Between two planetary stages of a small gearbox, one part takes torque from three planets behind it and drives three planets in front. It turns at 202 rpm, both ways, in grease, with 1.8 N m at peak, and has no bearing of its own. From its plate's front face, the front planets lie 0.5 to 7.5 mm ahead: 21 teeth, module 0.5, 20 degrees, centres on a 9 mm radius. The next carrier's face is 7.6 mm ahead, and a loose washer with a 9.4 mm bore lies in between. The rear planets run from 3.6 to 8.1 mm behind the same face, on three hardened rollers of 3.5 x 7.8 mm, also on a 9 mm radius. The ring gear round it all has a 27.7 mm bore. Yearly need: 40,000.

A 9 mm centre distance to a 21-tooth planet sets the driving gear at 15 teeth. This gear stands directly against a 27 mm plate, where a hob could not run out. Pressing plate and gear in one piece from steel powder avoids a second part and a joint, and 40,000 a year pays for the tool.

Each front mesh carries 1,800 / (3 x 3.75) = 160 N, friction included. On 6.6 mm of tooth, with a form factor of 0.29, that is about 170 MPa at the root, so the teeth are hardened. They have a 0.2 mm root radius. Their free end is chamfered to find the mesh, and the chamfer ends in a flat so that the tool has no feather edge.

The gear is 7.4 mm long and stops 0.2 mm short of the next carrier. The plate is 3.5 mm thick. Its three holes are 3.486 mm, honed after hardening, so the rollers press in. Each roller carries 67 N.

The part in build123d (millimetres):

```python
"""Second carrier."""

from functools import cache
from math import acos, cos, degrees, pi, radians, sin, tan
from build123d import *

LEAD_IN = 0.3
END_PLAY = 0.1
MODULE, PRESSURE_ANGLE, BACKLASH = 0.5, 20, 0.04  # backlash off each tooth
SUN_TEETH, PLANET_TEETH, PLANETS = 15, 21, 3
TOOTH_ROOT_R = 0.2
PUNCH_LAND = 0.15
ORBIT_R = MODULE * (SUN_TEETH + PLANET_TEETH) / 2
PIN_D = 3.5
PIN_GRIP = 0.014
PIN_HOLE = PIN_D - PIN_GRIP
SECOND_CARRIER_T = 3.5
OUTPUT_FACE = 7
CARRIER_D = 27
WASHER_T = 0.3
SUN_EXTRA = WASHER_T + END_PLAY


def polar(r, angle):
    return r * cos(radians(angle)), r * sin(radians(angle))


def half_section(*points):
    """The section of a round piece, from (radius, z) corners."""
    with BuildSketch(Plane.XZ) as section:
        with BuildLine():
            Polyline(*points, close=True)
        make_face()
    return section.sketch


STANDING = (Align.CENTER, Align.CENTER, Align.MIN)


def flank(teeth, root_r, tip_r, thinning):
    """(radius, half angle) at the foot, the middle and the tip of an involute flank."""
    pitch_r = MODULE * teeth / 2
    base_r = pitch_r * cos(radians(PRESSURE_ANGLE))

    def involute(r):
        return tan(acos(base_r / r)) - acos(base_r / r)

    foot_r = max(base_r, root_r)
    half = (pi * MODULE / 2 - thinning) / (2 * pitch_r) + involute(pitch_r)
    return [(r, degrees(half - involute(r))) for r in (foot_r, pitch_r, tip_r)]


@cache
def gear_outline(teeth, root_r, tip_r, thinning):
    """A spur gear with a tooth centred on +x."""
    points, step = flank(teeth, root_r, tip_r, thinning), 360 / teeth
    (foot_r, foot), (_, tip) = points[0], points[-1]
    with BuildSketch() as outline:
        with BuildLine():
            for k in range(teeth):
                a = k * step
                for side in (-1, 1):
                    ThreePointArc(*[polar(r, a + side * half) for r, half in points])
                    if foot_r > root_r:
                        Line(polar(root_r, a + side * foot), polar(foot_r, a + side * foot))
                ThreePointArc(polar(tip_r, a - tip), polar(tip_r, a), polar(tip_r, a + tip))
                ThreePointArc(polar(root_r, a + foot), polar(root_r, a + step / 2), polar(root_r, a + step - foot))
        make_face()
    return outline.sketch


def tip_radius(teeth):
    return MODULE * (teeth / 2 + 1)


def spur(teeth, backlash=BACKLASH):
    return gear_outline(teeth, MODULE * (teeth / 2 - 1.25), tip_radius(teeth), backlash)


def pressed_spur(teeth, backlash=BACKLASH):
    """Moulded and sintered teeth get their root radius from the tool."""
    with BuildSketch() as outline:
        add(spur(teeth, backlash))
        fillet(outline.vertices().sort_by_distance((0, 0, 0))[:2 * teeth], TOOTH_ROOT_R)
    return outline.sketch


def pressed_lead_in(teeth, z, way):
    """The section that chamfers the ends of moulded or sintered teeth at z. It ends in a flat, so that the tool has no feather edge."""
    r, c = tip_radius(teeth) - PUNCH_LAND, LEAD_IN
    return half_section((r - c, z), (r + 1, z), (r + 1, z + way * c), (r, z + way * c))


pin_hole = PIN_HOLE
plate = SECOND_CARRIER_T
face = OUTPUT_FACE
pin_hole = pin_hole

with BuildPart() as carrier:
    Cylinder(CARRIER_D / 2, plate, align=STANDING)
    extrude(pressed_spur(SUN_TEETH), face + SUN_EXTRA, dir=(0, 0, -1))
    revolve(pressed_lead_in(SUN_TEETH, -face - SUN_EXTRA, 1), Axis.Z, mode=Mode.SUBTRACT)
    with PolarLocations(ORBIT_R, PLANETS):
        Hole(pin_hole / 2)

result = carrier.part
```
